To keep a toy drone level, a weighted bar spins with its upper rotor at up to 4,650 rpm and rocks 15° either way. It hinges on a 1 × 8 mm steel pin fixed through a 3 mm post. From the pin's centre, with x along the bar and y along the pin, two links take 2.2 mm balls at (7.8, −5.5) and (−7.8, 5.5), on studs parallel to the pin. Fixed shoulders on the post, 3.8 mm out and 2.26 mm below the pin, must stop the bar at 15°. Each end carries a 2.5 × 6 mm steel dowel at 44 mm radius, about 0.45 g with its housing and the rod's share, reckoned at that radius. That pulls outward with 4.7 N, of which 1.2 N acts across the bar at its stop; a link may pass 7 N as an upper bound. Yearly number: 100,000.

Steel gives the mass, so the rest can be one light moulding. I choose PA6 for its toughness and because it runs on the steel pin.

The hub is a frame 2.4 mm thick, which meets the shoulders at exactly 15°. Its opening is 6.2 mm along the bar, so the post stays clear while it rocks, and 3.3 mm across.

The rods are 2.2 mm round. The outward pull gives 4.7 / 3.8 mm² = 1.2 MPa. If 1.2 N really bent the bar, the rod's root would see 1.2 × 34.2 / 1.045 mm³ = 39 MPa, close to what moist PA6 stands. The studs taper from 1.1 mm necks and would reach about 80 MPa at 7 N, so they need testing.

Each dowel is pressed, 0.05 mm tight, into a bullet-shaped housing across the bar. Its bore is so deep that the dowel's middle lies 0.4 mm past the bar's line, toward the closed end. Spinning therefore seats it.

CAD program (build123d, mm):

```python
"""Flybar."""

import math
from functools import cache
from build123d import *

DRAFT = 1.0
PRESS = 0.05
PIN_D = 1.0
PIN_LENGTH = 8
PIN_PLAY = 0.15
MAST_TOP_D = 3.0
BALL_D = 2.2
BALL_NECK = 1.1
BALL_AT = (7.8, -5.5)
FLYBAR_R, FLYBAR_ROD, FLYBAR_HUB, FLYBAR_HALF = 44, 2.2, (9, 6.6), 1.2
WEIGHT_D, WEIGHT_TAIL, WEIGHT_NOSE, SLUG_D, SLUG_LENGTH, SLUG_SUNK = 5.2, 4.6, 5.4, 2.5, 6, 2


def polar(r, angle):
    return r * math.cos(math.radians(angle)), r * math.sin(math.radians(angle))


def both_sides(half):
    return half + [(-c[0], *c[1:]) for c in reversed(half)]


def outline(corners, inset=0.0, z=0.0):
    """A face at height z from corners (x, y, radius), drawn in by inset all round."""
    points = [Vector(c[0], c[1], z) for c in corners]
    hand = math.copysign(1, sum(a.cross(b).Z for a, b in zip(points, points[1:] + points[:1])))
    bends = []
    for k, (point, corner) in enumerate(zip(points, corners)):
        come, go = (point - points[k - 1]).normalized(), (points[(k + 1) % len(points)] - point).normalized()
        turn = math.atan2(come.cross(go).Z, come.dot(go))
        left = Vector(0, 0, 1).cross((come + go).normalized())
        point = point + left * (hand * inset / math.cos(turn / 2))
        r = corner[2] if len(corner) > 2 else 0
        r = r and max(r - inset * hand * math.copysign(1, turn), 0.1)
        reach = r * math.tan(abs(turn) / 2)
        bends.append((point - come * reach, point + left * math.copysign(r / math.cos(turn / 2) - r, turn), point + go * reach, r))
    edges = []
    for k, (start, middle, end, r) in enumerate(bends):
        edges.append(Edge.make_line(bends[k - 1][2], start))
        if r:
            edges.append(Edge.make_three_point_arc(start, middle, end))
    return Face(Wire(edges))


def post(at, d, z0, z1, draft=DRAFT):
    """A round post or pin, d across at its free end z1, which widens by the draft toward z0."""
    plane = Plane((*at, z0), z_dir=(0, 0, z1 - z0))
    height = abs(z1 - z0)
    if not draft:
        return Solid.make_cylinder(d / 2, height, plane)
    return Solid.make_cone(d / 2 + height * math.tan(math.radians(draft)), d / 2, height, plane)


def spun(profile):
    """A solid of revolution about z from (r, z) corners."""
    return Solid.revolve(Plane.XZ * outline(profile), 360, Axis.Z)


def ball_stud(centre, toward, length):
    """A ball on a neck that widens toward its root."""
    plane = Plane((*centre, 0), x_dir=(0, 0, 1), z_dir=(*polar(1, toward), 0))
    neck = BALL_NECK / 2
    under = math.sqrt((BALL_D / 2) ** 2 - neck ** 2)
    edges = [Edge.make_three_point_arc((0, -BALL_D / 2), (BALL_D / 2, 0), (neck, under))]
    rest = [(neck, under), (neck, under + 0.4), (0.85, length - 0.8), (0.85, length), (0, length), (0, -BALL_D / 2)]
    return plane * Solid.revolve(Plane.XZ * Face(Wire(edges + [Edge.make_line(a, b) for a, b in zip(rest, rest[1:])])), 360, Axis.Z)


def cross_hole(d, angle, z=0.0):
    return Plane((0, 0, z), z_dir=(*polar(1, angle), 0)) * post((0, 0), d, -PIN_LENGTH / 2 - 0.6, PIN_LENGTH / 2 + 0.6, 0)


def weight_plane(way):
    """Origin at the open tail of a flybar weight, z toward its nose."""
    return Plane((way * FLYBAR_R, way * WEIGHT_TAIL, 0), x_dir=(0, 0, 1), z_dir=(0, -way, 0))


@cache
def make_flybar():
    """x runs along the bar, y along its pin."""
    length, width = FLYBAR_HUB
    r, long = WEIGHT_D / 2, WEIGHT_TAIL + WEIGHT_NOSE
    with BuildPart() as bar:
        with BuildSketch():
            add(outline(both_sides([(2, -PIN_LENGTH / 2 - 0.2, 1), (length / 2, -width / 2 + 0.6, 2), (length / 2 + 1.6, -1.5, 2), (9.8, -1.25, 0.5), (9.8, 1.25, 0.5), (length / 2 + 1.6, 1.5, 2), (length / 2, width / 2 - 0.6, 2), (2, PIN_LENGTH / 2 + 0.2, 1)])))
            RectangleRounded(6.2, MAST_TOP_D + 0.3, 0.8, mode=Mode.SUBTRACT)
        extrude(amount=FLYBAR_HALF, both=True)
        for way in (1, -1):
            add(Plane((0, 0, 0), x_dir=(0, 0, 1), z_dir=(way, 0, 0)) * post((0, 0), FLYBAR_ROD, 9, FLYBAR_R - 1.5, 0))
            add(ball_stud((way * BALL_AT[0], way * BALL_AT[1]), way * 90, abs(BALL_AT[1])))
            # bullet-shaped weight, bored so deep that spinning seats its steel slug
            add(weight_plane(way) * spun([(0, 0), (r - 0.5, 0, 0.4), (r + 0.08, long * 0.45, 16), (r - 0.45, long, 2), (0, long)]))
            add(weight_plane(way) * post((0, 0), SLUG_D - PRESS, -1, SLUG_SUNK + SLUG_LENGTH, 0), mode=Mode.SUBTRACT)
        add(cross_hole(PIN_D + PIN_PLAY, 90), mode=Mode.SUBTRACT)
    return bar.part


result = make_flybar()
```
